A corner light for a transport vehicle, at two diagonally opposite corners (the right-hand one of each end, as one faces that end), so 240 a year. There is no tooling money for it.

Measure from the corner's vertical axis. The plastic body is 4.5 mm thick there, with an outside radius of 110 mm at 150 mm above the floor, and leans inward by 1° as it rises. The corner runs on smoothly into the vehicle's flat side and into the end's curve of 2500 mm radius, and the window reaches a little way onto both. The window is 152 × 44 mm with 6 mm corners, cut straight through along a line 50° from dead ahead. Its middle is 207 mm above the floor. The lens must fill it flush and is glued from inside, on a 1 mm bed that takes up the wall's scatter.

It also carries the LED board: 100 × 36 × 1.6 mm, square to that line, with its outer face 79.6 mm from the axis. Two 2.9 × 9.5 mm tapping screws, 86 mm apart at mid-height, come from inside.

The outer face must continue a leaning, rounded corner, and a flat sheet would not lie flush. A sheet bent to the corner's slight cone would, but its flange and bosses would have to be glued on behind. With no money for a mould, I print it all in one piece in resin, where the curve costs nothing extra.

The part in the window is 151 × 43 mm, which leaves 0.5 mm all round. Behind the wall a flange reaches 6 mm past the window on every side. It is 2.5 mm thick and follows the body's inner surface at a distance of 1 mm, so the glue bed is even. In the window the lens is 8 mm thick: wall, bed and flange together.

Two 8 mm bosses reach back to the board's plane at 79.6 mm. Because the lens curves back toward the board, they are only about 12 mm long where the screws sit. Their 2.4 mm holes are 9 mm deep, so the tapping screws cut their own thread and don't come through into the visible face.

The part in FreeCAD (millimetres):

```python
"""Right lens, as seen from outside. The origin is on the floor under the vehicle's middle, z is up and the light's end faces -y; the corner's axis stands at x = 310, y = -344.8."""

import math

import FreeCAD as App
import Part
from FreeCAD import Vector

WIDTH, LENGTH, WAIST_Z = 840, 950, 150  # the plan holds at WAIST_Z
END_R, CORNER_R = 2500, 110
SHELL_WALL = 4.5
BOND = 1  # the lens is jigged from the outer face of the shell (the plastic body), and this bed of adhesive takes up the scatter of the shell's wall
DRAFT = 1  # the walls lean in so that the shell leaves its tool
CORNER_X = WIDTH / 2 - CORNER_R
END_ANGLE = math.degrees(math.asin(CORNER_X / (END_R - CORNER_R)))
CORNER_Y = LENGTH / 2 - END_R + (END_R - CORNER_R) * math.cos(math.radians(END_ANGLE))
LAMP_Z, LAMP_ANGLE, LAMP = 207, 50, (152, 44, 6)
LENS_PLAY, LENS_FLANGE, LENS_WALL = 0.5, 6, 2.5
LED_BOARD = (100, 36, 1.6)
LED_SCREWS = [(-43, 0), (43, 0)]
LED_OUT = 78
UP = Vector(0, 0, 1)


def lean(z):
    """How far the shell's wall stands inside its plan at height z."""
    return (z - WAIST_Z) * math.tan(math.radians(DRAFT))


def hull(inset=0):
    """The shell around the right lens as a solid, or the room that lies a given distance inside its skin."""
    foot, top = LAMP_Z - 40, LAMP_Z + 40
    low, high = inset + lean(foot), inset + lean(top)

    end_axis = Vector(0, END_R - LENGTH / 2, foot)
    end = Part.makeCone(END_R - low, END_R - high, top - foot, end_axis, UP, END_ANGLE)
    end = end.rotated(end_axis, UP, -90)

    corner_axis = Vector(CORNER_X, -CORNER_Y, foot)
    corner = Part.makeCone(CORNER_R - low, CORNER_R - high, top - foot, corner_axis, UP, 90 - END_ANGLE)
    corner = corner.rotated(corner_axis, UP, END_ANGLE - 90)

    wall = Part.makePolygon([
        Vector(0, -CORNER_Y, foot),
        Vector(WIDTH / 2 - low, -CORNER_Y, foot),
        Vector(WIDTH / 2 - high, -CORNER_Y, top),
        Vector(0, -CORNER_Y, top),
        Vector(0, -CORNER_Y, foot),
    ])
    side = Part.Face(wall).extrude(Vector(0, CORNER_Y, 0))
    return corner.fuse(side).fuse(end).removeSplitter()


def lamp_face(out=0):
    """Square to the middle of a front corner's light, a given distance from the corner's centre."""
    way = Vector(math.sin(math.radians(LAMP_ANGLE)), -math.cos(math.radians(LAMP_ANGLE)), 0)
    return App.Placement(
        Vector(CORNER_X, -CORNER_Y, LAMP_Z) + way * out,
        App.Rotation(UP.cross(way), UP, way, "ZXY"),
    )


def oblong(w, h, r, depth, face):
    block = Part.makeBox(w, h, depth, Vector(-w / 2, -h / 2, 0))
    block = block.makeFillet(r, [e for e in block.Edges if e.BoundBox.ZLength > depth / 2])
    block.Placement = face
    return block


def lens_flange():
    w, h, r = LAMP
    return oblong(w + 2 * LENS_FLANGE, h + 2 * LENS_FLANGE, r + LENS_FLANGE, 60, lamp_face(55))


def make_right_lens():
    """Flush in its window; the flange is bonded inside the shell, and two bosses carry the LED board."""
    w, h, r = LAMP
    seat = LED_OUT + LED_BOARD[2]
    flange = lens_flange().common(hull(SHELL_WALL + BOND))
    lens = oblong(w - 2 * LENS_PLAY, h - 2 * LENS_PLAY, r - LENS_PLAY, 60, lamp_face(55))
    lens = lens.common(hull()).fuse(flange).removeSplitter()
    lens = lens.cut(hull(SHELL_WALL + BOND + LENS_WALL))
    for x, y in LED_SCREWS:
        boss = Part.makeCylinder(4, 16, Vector(x, y, 0))
        hole = Part.makeCylinder(1.2, 9, Vector(x, y, 0))
        boss.Placement = lamp_face(seat)
        hole.Placement = lamp_face(seat)
        lens = lens.fuse(boss).cut(hole)
    return lens.removeSplitter()


result = make_right_lens()
Part.show(result)
```
